Side plate of the carriage that hangs a front mower on its lift links. Datum: the lower pin's axis; sizes are forward and up.
- Pins of 30 diameter at the datum and 290 above it. A keeper holds each pin with one M10 bolt, 42 from its axis.
- Two square guide tubes, 90 outside, pass through, centred 165 and 315 forward, both 207 up. The mower slides in them.
- The mower's casing passes underneath, 128 up. Its back stands 205 forward.
- The shift cylinder lies above the front tube, with its underside 337 up.
- As the mower is raised, each side takes up to 16 kN from a lift cylinder at the lower pin, and half of about 300 kg of mower, with blows from stones and stumps.
- 24 a year.

Blows on the mower's corner try to twist the guide tubes out of line, so I let them pass right through the plate and weld them all round. Tubes butted against it would hang on their end welds alone.

The plate is 12 mm S355, laser-cut. At the lower pin 16,000 / (30 × 12) gives 44 MPa. Each tube has a window of 90.4 mm with 10 mm corners. Nearly 60 mm of plate stays between the two windows. Above and below them it is only 17 mm, but there the welded tube carries too. That also keeps the lower edge 17 mm above the mower's casing, and the upper edge well under the shift cylinder.

Behind the tubes the plate drops in a leg to the lower pin, with at least 27 mm of metal from each pin hole to the plate's edge. The M10 threads lie between the pins, where there is plate anyway, and leave 22 mm to the pin holes. The pin holes are reamed in line through both sides after welding.

The part in build123d (millimetres):

```python
"""Carriage cheek. The lower pin's axis lies at y = -2420, z = 400; forward is -y and up is z."""

from math import cos, radians, sin, tan
from build123d import *

FORK_T = 12
PIN = 30
KEEPER_REACH = {40: 48, 30: 42}
TUBE_WALL = 5
HITCH_FOOT = (-1830, 300)
HITCH_RISE = 290
HITCH_REACH = 590
HITCH_LIFT = 100
CARRIAGE_FOOT = (HITCH_FOOT[0] - HITCH_REACH, HITCH_FOOT[1] + HITCH_LIFT)
CARRIAGE_TOP = (CARRIAGE_FOOT[0], CARRIAGE_FOOT[1] + HITCH_RISE)
SHIFT_RAIL = 70
SHIFT_YS = (-2735, -2585)
SHIFT_Z = 607
SHIFT_SLEEVE = SHIFT_RAIL + 4 * TUBE_WALL


def polar(r, angle, centre=(0, 0)):
    return centre[0] + r * cos(radians(angle)), centre[1] + r * sin(radians(angle))


def joined(runs):
    """A face from runs of one point (a corner) or three (an arc), joined by straight lines."""
    edges = []
    for run, following in zip(runs, runs[1:] + runs[:1]):
        if len(run) == 3:
            edges.append(Edge.make_three_point_arc(*run))
        if (following[0] - run[-1]).length > 1e-6:
            edges.append(Edge.make_line(run[-1], following[0]))
    face = Face(Wire(edges))
    return face if face.normal_at().Z > 0 else -face


def outline(*corners):
    """A face through corners (x, y) or (x, y, fillet radius)."""
    points, runs = [Vector(*c[:2]) for c in corners], []
    for k, (corner, p) in enumerate(zip(corners, points)):
        r = corner[2] if len(corner) > 2 else 0
        back, on = (points[k - 1] - p).normalized(), (points[(k + 1) % len(points)] - p).normalized()
        half = radians(back.get_angle(on)) / 2
        runs.append([p + back * r / tan(half), p + (back + on).normalized() * (r / sin(half) - r), p + on * r / tan(half)] if r else [p])
    return joined(runs)


def panel(x0, x1, y0, y1, r=0):
    return outline((x0, y0, r), (x1, y0, r), (x1, y1, r), (x0, y1, r))


def holes(d, *points):
    with Locations(*points):
        Circle(d / 2, mode=Mode.SUBTRACT)


def windows(*faces):
    add(list(faces), mode=Mode.SUBTRACT)


def pin_hole(d, centre, keeper_angle):
    """H7, reamed in line through the welded fork."""
    holes(d, centre)
    holes(10, polar(KEEPER_REACH[d], keeper_angle, centre))


half, front = SHIFT_SLEEVE / 2 + 0.2, SHIFT_YS[0] - 64
with BuildPart() as part:
    with BuildSketch(Plane.YZ):
        add(outline((front, SHIFT_Z - 62, 15), (CARRIAGE_FOOT[0] - 58, SHIFT_Z - 62, 20), (CARRIAGE_FOOT[0] - 42, CARRIAGE_FOOT[1] - 42, 36), (CARRIAGE_FOOT[0] + 42, CARRIAGE_FOOT[1] - 42, 40), (CARRIAGE_TOP[0] + 42, CARRIAGE_TOP[1] + 42, 40), (CARRIAGE_TOP[0] - 40, CARRIAGE_TOP[1] + 42, 40), (SHIFT_YS[1], SHIFT_Z + 62, 40), (front, SHIFT_Z + 62, 15)))
        windows(*[panel(y - half, y + half, SHIFT_Z - half, SHIFT_Z + half, 10) for y in SHIFT_YS])
        pin_hole(PIN, CARRIAGE_FOOT, 90)
        pin_hole(PIN, CARRIAGE_TOP, 270)
    extrude(amount=FORK_T / 2, both=True)

result = part.part
```
